This piece joins the left end of a gantry's cross axis to the saddle that drives it, and sets the two axes square. 100 a year.

Datum: x from the drive screw, y from the saddle's middle, z from the saddle's top.
- Saddle: M5 threads at (±33, ±17); two 3 mm pins, 3.5 mm proud, at (±33, 0).
- Cross axis: underside at z 16, 54 mm wide, resting from x 13 rightwards. Its M4 screws reach 7.2 mm down at x 94 and 184, y ±10; its 3 mm pins, 4 mm proud, are at x 79 and 219.
- Its motor and motor plate, 57 mm square, lie left of x 13, centred at z 36.
- A cable support hangs below the left end on two M4 screws, x -45, y ±8.
- A cable tray is screwed to the rear face with M4 at x 71 and 201, z 8.
- Full braking twists the joint by 170 N m about the vertical.
- Axes must be exchangeable without realigning.

Two pinned faces have to stay parallel and square, so I mill the bar from a 6061 block, 280 x 54 x 16 mm.

The motor's lower edge comes down to z 7.5, below the cross axis's seat. Left of x 18 the bar is therefore cut down to 6 mm, which leaves 1.5 mm under the motor. That step is the weak section. With the twist shared between the saddle's two screw rows, it sees about 170 x 51 / 66 = 131 N m in plane; on 6 x 54² / 6 = 2916 mm³ that is 45 MPa.

Each pin pair meets one reamed hole and one slot that points at it. The hole locates, the slot only stops rotation, and the pins' spacing may vary by 0.5 mm. The saddle's screws are countersunk flush, because the cross axis and its motor lie over them. M4 threads 9 mm deep take the cross axis, and two more, 8 mm deep, in the rear edge the tray. A row of six M5 threads runs along the front edge.

CAD program (build123d, mm):

```python
"""Bridge bar."""

from collections import namedtuple
from build123d import *

PITCH = {3: 0.5, 4: 0.7, 5: 0.8, 6: 1, 8: 1.25, 10: 1.5, 12: 1.75}  # ISO metric coarse
CLEAR = {3: 3.4, 4: 4.5, 5: 5.5, 6: 6.6}
DOWEL_D = 3
DOWEL_HOLE = 4.5
DOWEL_SLOT_W = DOWEL_D + 0.02
DOWEL_SLOT_L = 4
LEDGE_TOP = 303
LEDGE_PLATE_T = 10
Module = namedtuple("Module", "w length rail_h inner floor axis block_top saddle_top roof wing_top block_l saddle_l wing_x m row seats pegs end_screw pin lead cover_x cover_y sensor_x bumper")
WIDE = Module(w=54, length=500, rail_h=26, inner=35, floor=7, axis=20, block_top=28, saddle_top=35, roof=41, wing_top=45, block_l=60, saddle_l=50, wing_x=17, m=4, row=10,
              seats=(25, 115, 205, 295, 385, 475), pegs=(10, 150, 490), end_screw=(21, 6.5), pin=(22, 15), lead=10, cover_x=-10.5, cover_y=14, sensor_x=(25, 477), bumper=12)
WING_W = 10
WING_GAP = 1
Y_AXIS_X = -321
X_START = -252
Y_BASE = LEDGE_TOP + LEDGE_PLATE_T
BAR_Z, BAR_T = Y_BASE + WIDE.wing_top, 16
BAR_X, BAR_STEP, BAR_THIN = (-51, 229), 18, 6
BAR_HOLES = [56 + 19 * k for k in range(6)]
LOOM_SCREW = (-45, 8)
TRAY_SCREWS, TRAY_SCREW_Z = (-250, -120, 180, 220), 366
Y = Vector(0, 1, 0)
Z = Vector(0, 0, 1)
CUT = Mode.SUBTRACT
STANDING = (Align.CENTER, Align.CENTER, Align.MIN)


def at(point, z=Z, x=None):
    return Location(Plane(origin=point, z_dir=z, x_dir=x))


def about(size, middle=0):
    return middle - size / 2, middle + size / 2


def block(xs, ys, zs, mode=Mode.ADD):
    with Locations((min(xs), min(ys), min(zs))):
        Box(*(abs(s[1] - s[0]) for s in (xs, ys, zs)), align=Align.MIN, mode=mode)


def rod(d, points, way, length, mode=Mode.ADD):
    with Locations(*[at(p, way) for p in points]):
        Cylinder(d / 2, length, align=STANDING, mode=mode)


def drill(d, points, way, depth):
    rod(d, points, way, depth, CUT)


def sink(d, points, way):
    with Locations(*[at(p, way) for p in points]):
        Cone(d / 2, 1, d / 2 - 1, align=STANDING, mode=CUT)


def tap(m, points, way, depth):
    """A blind thread, its tapping hole three pitches deeper."""
    drill(m, points, way, depth)
    drill(m - PITCH[m], points, way, depth + 3 * PITCH[m])


def dowel_holes(points, way):
    """Reamed part way, so that the pin is shut in."""
    drill(DOWEL_D, points, way, DOWEL_HOLE)
    drill(DOWEL_D - 0.2, points, way, DOWEL_HOLE + 1.5)


def hole_and_slot(points, way, length=DOWEL_SLOT_L):
    """For two pins that are tight in the mating piece: the hole locates, and the slot, which points at it, only keeps the piece from turning."""
    hole, slot = map(Vector, points)
    dowel_holes([hole], way)
    with BuildSketch(Plane(slot, x_dir=slot - hole, z_dir=way)) as sketch:
        SlotOverall(length, DOWEL_SLOT_W)
    extrude(sketch.sketch, amount=DOWEL_HOLE, dir=way, mode=CUT)


def countersink(m, points, way, depth):
    drill(CLEAR[m], points, way, depth)
    sink(2.24 * m, points, way)  # ISO 10642


def on_z(z, points):
    return [(*p, z) for p in points]


def round_(middle, points):
    return [(middle[0] + p[0], middle[1] + p[1]) for p in points]


def pair(p):
    return [(-p[0], p[1]), p]


def seat_holes(s, which):
    return [(x, y) for x in which for y in (-s.row, s.row)]


def wing_y(s):
    return s.w / 2 + WING_GAP + WING_W / 2


def peg_holes(which):
    return [(x, 0) for x in which]


X_PEGS = WIDE.pegs[:2]

half, wing = WIDE.w / 2, wing_y(WIDE)
with BuildPart() as bar:
    block(BAR_X, about(WIDE.w), (0, BAR_T))
    block((BAR_X[0], BAR_STEP), about(WIDE.w), (BAR_THIN, BAR_T), CUT)
    for x, top in ((-wing, BAR_THIN), (wing, BAR_T)):
        countersink(5, [(x, y, top) for y in (-WIDE.wing_x, WIDE.wing_x)], -Z, top)
    hole_and_slot(on_z(0, pair((wing, 0))), Z)
    countersink(4, [(LOOM_SCREW[0], y, BAR_THIN) for y in (-LOOM_SCREW[1], LOOM_SCREW[1])], -Z, BAR_THIN)
    tap(4, on_z(BAR_T, round_((X_START - Y_AXIS_X, 0), seat_holes(WIDE, WIDE.seats[:2]))), -Z, 9)
    hole_and_slot(on_z(BAR_T, round_((X_START - Y_AXIS_X, 0), peg_holes(X_PEGS))), -Z)
    tap(5, [(x, -half, 7) for x in BAR_HOLES], Y, 8)
    tap(4, [(x - Y_AXIS_X, half, TRAY_SCREW_Z - BAR_Z) for x in TRAY_SCREWS[:2]], -Y, 8)

result = bar.part
```
